Two of these stand side by side as the backbone of a robot's mast, 40 a year in all. Covers, cable ties, a stop button and a turning phone head are fixed along them, and the customer may move or add units later.

Heights from the foot:
- 0: the foot stands on a flat seat. Two M5 screws come up through it, 20 mm apart from front to back.
- 1,220: a cap closes the mast here.
- 1,109: the head's plate lies on the front face. A 4 mm dowel, standing 9 mm out of the plate, places it.
- M4 fixings on the outer side, front half and rear half, from 9 to 1,211; on the front from 214 to 1,196; on the back at 659 and 759.

Room in plan: 25 wide, 45 from front to back. A push at the head gives each one 7.2 N m at its foot, forward or back.

So many fixings, some not yet known, call for a continuous slot rather than drilled threads. I use standard 20 x 40 T-slot profile with 6 mm slots, in 6063-T6, sawn to 1,220 mm. The 40 mm side runs from front to back, the way the push comes. Each wide side then offers one slot in its front half and one in its rear half, and front and back have one each.

The profile's two cores lie 20 mm apart, exactly on the foot's screws. I tap them M5, 14 mm deep. The push pulls one screw with at most 7.2 N m / 0.02 m = 360 N, which is little for M5.

Slot nuts can slide, so they cannot set the head's height. For that the front gets one 4.1 mm hole at 1,109, 10 mm deep. It passes through the slot's floor into the core, and the dowel seats in that floor.

The part in FreeCAD (millimetres):

```python
"""Upright."""

import FreeCAD as App
import Part
from FreeCAD import Vector

COVER_T = 1.5
DECK_Z = 240
FRAME_TOP = DECK_Z - COVER_T
COLLAR_H = 27.5
COLUMN_Z = FRAME_TOP + COLLAR_H
CAP_Z = 1486
PROFILE, SLOT, SLOT_LIP, SLOT_WIDE, SLOT_DEEP, PROFILE_CORE = 20, 6.2, 1.8, 11, 6.1, 4.2  # 20 x 40 T-slot, slot 6
GIMBAL_Z = 1375
DOWEL_PLAY = 4.1
SIDES = (1, -1)


def polygon(points):
    """A flat face through points in XY."""
    corners = [Vector(x, y, 0) for x, y in points]
    return Part.Face(Part.makePolygon(corners + corners[:1]))


def upright_section():
    """20 x 40 T-slot profile, slot 6"""
    lip, wide = SLOT / 2, SLOT_WIDE / 2
    flank = [(lip, 1), (lip, -SLOT_LIP), (wide, -SLOT_LIP), (wide, -3.4), (wide + 3.4 - SLOT_DEEP, -SLOT_DEEP)]
    slots = [(s * PROFILE / 2, e * PROFILE / 2, -90 * s) for s in SIDES for e in SIDES]
    slots += [(0, PROFILE, 0), (0, -PROFILE, 180)]
    void = [(8.5, 3), (6.1, 3), (2.6, 6.5)]

    radius = 1.5
    core = Part.makePlane(PROFILE - 2 * radius, 2 * PROFILE - 2 * radius, Vector(radius - PROFILE / 2, radius - PROFILE, 0))
    outline = core.makeOffset2D(radius)

    slot = polygon(flank[::-1] + [(-x, y) for x, y in flank])
    cuts = []
    for x, y, angle in slots:
        place = App.Placement(Vector(x, y, 0), App.Rotation(Vector(0, 0, 1), angle))
        cuts.append(slot.transformed(place.toMatrix()))
    half = void + [(-x, y) for x, y in void[::-1]]
    cuts.append(polygon(half + [(-x, -y) for x, y in half]))
    for s in SIDES:
        cuts.append(Part.Face(Part.Wire(Part.makeCircle(PROFILE_CORE / 2, Vector(0, s * PROFILE / 2, 0)))))
    return outline.cut(cuts).Faces[0]


UPRIGHT_L, UPRIGHT_THREAD = CAP_Z - COLUMN_Z, 14
UPRIGHT_DOWEL = Vector(0, -PROFILE, GIMBAL_Z - COLUMN_Z)

part = upright_section().extrude(Vector(0, 0, UPRIGHT_L))
holes = [Part.makeCylinder(5 / 2, UPRIGHT_THREAD, Vector(0, s * PROFILE / 2, 0)) for s in SIDES]
# into the core, for the dowel of the head's plate
holes.append(Part.makeCylinder(DOWEL_PLAY / 2, PROFILE / 2, UPRIGHT_DOWEL, Vector(0, 1, 0)))

result = part.cut(holes)
Part.show(result)
```
